In a vacuum switch, a thin bellows and a plastic guide for the moving stem both hang from this part, which sits in the end cap. Depths run inwards from its outer face: the cap's top lies at 0.6 mm, is flat over 38.5 mm and has a 34 mm hole; the bellows' 32 mm cuff ends at 4.7 mm; and the guide's sleeve, 22 mm in diameter and 18 mm across two flats, passes right through and must not turn under 9 N m. The guide's flange and its adhesive cover 34.1 mm of the outer face. Cap and bellows joints are vacuum-tight with 0.1 mm layers, made at about 820 °C, and before they melt the part sits 0.7 mm further out yet must already hold the cuff in line. Yearly need: 20,000.

Three fits have to share one axis, so the part is turned from 304L bar with hub and seat cut in one chucking. The two-flat opening is then broached.

A flange 37 mm across and 0.5 mm thick lies on the cap. The 33.8 mm hub drops through the cap's hole with 0.2 mm of play.

At its inner end the hub has a seat of 32.2 mm, 1.4 mm deep, for the cuff. The last 0.8 mm flares out to 33.2 mm. While the part still sits 0.7 mm high, the cuff reaches only 0.6 mm into the hub. The flare catches it there and leads it home as the stack settles.

The opening is 22.3 mm in diameter and 18.3 mm across flats, which leaves 0.15 mm all round the sleeve for adhesive. Its flats bear over 4.6 mm of depth. The braze areas are nickel-plated, because the filler does not wet bare stainless.

The part in build123d (millimetres):

```python
"""Bellows plate. Its outer face lies on z = 0. The hub enters the cap, seats the bellows' upper cuff and keys the guide."""

from build123d import *

PLATE_D, PLATE_T = 37, 0.5
HUB_D, HUB_L, SEAT_DEPTH, FLARE_D, FLARE_L = 33.8, 6, 1.4, 33.2, 0.8
PRESSED_PLAY = 0.2
STEM_D = 18
STEM_FLATS = 14
BOSS_D = 22
BELLOWS_D = 32
GUIDE_D = 30.5
SLEEVE_T = 2
ROUND_PLAY = 0.1
GLUE_PLAY = 0.3
SHANK_D = STEM_D - ROUND_PLAY
FIXED_CAP_HOLE, MOVING_CAP_HOLE, SHIELD_HOLE, SEAT_D = (d + PRESSED_PLAY for d in (BOSS_D, HUB_D, SHANK_D, BELLOWS_D))
KEY_OVERSIZE = 2 * SLEEVE_T + GLUE_PLAY
ON_FLOOR = (Align.CENTER, Align.CENTER, Align.MIN)


def flatted(oversize=0):
    """The section of the guide's bore, larger by oversize."""
    with BuildSketch() as section:
        Circle((STEM_D + oversize) / 2)
        Rectangle(GUIDE_D, STEM_FLATS + oversize, mode=Mode.INTERSECT)
    return section.sketch


with BuildPart() as plate:
    Cylinder(PLATE_D / 2, PLATE_T, align=ON_FLOOR)
    Cylinder(HUB_D / 2, HUB_L, align=ON_FLOOR)
    with Locations((0, 0, HUB_L)):
        Hole(SEAT_D / 2, SEAT_DEPTH)
    with Locations((0, 0, HUB_L - FLARE_L)):  # the flare holds the cuff while the part still sits 0.7 mm high, before the braze melts
        Cone(SEAT_D / 2, FLARE_D / 2, FLARE_L, align=ON_FLOOR, mode=Mode.SUBTRACT)
    extrude(flatted(KEY_OVERSIZE), HUB_L, mode=Mode.SUBTRACT)

result = plate.part
```
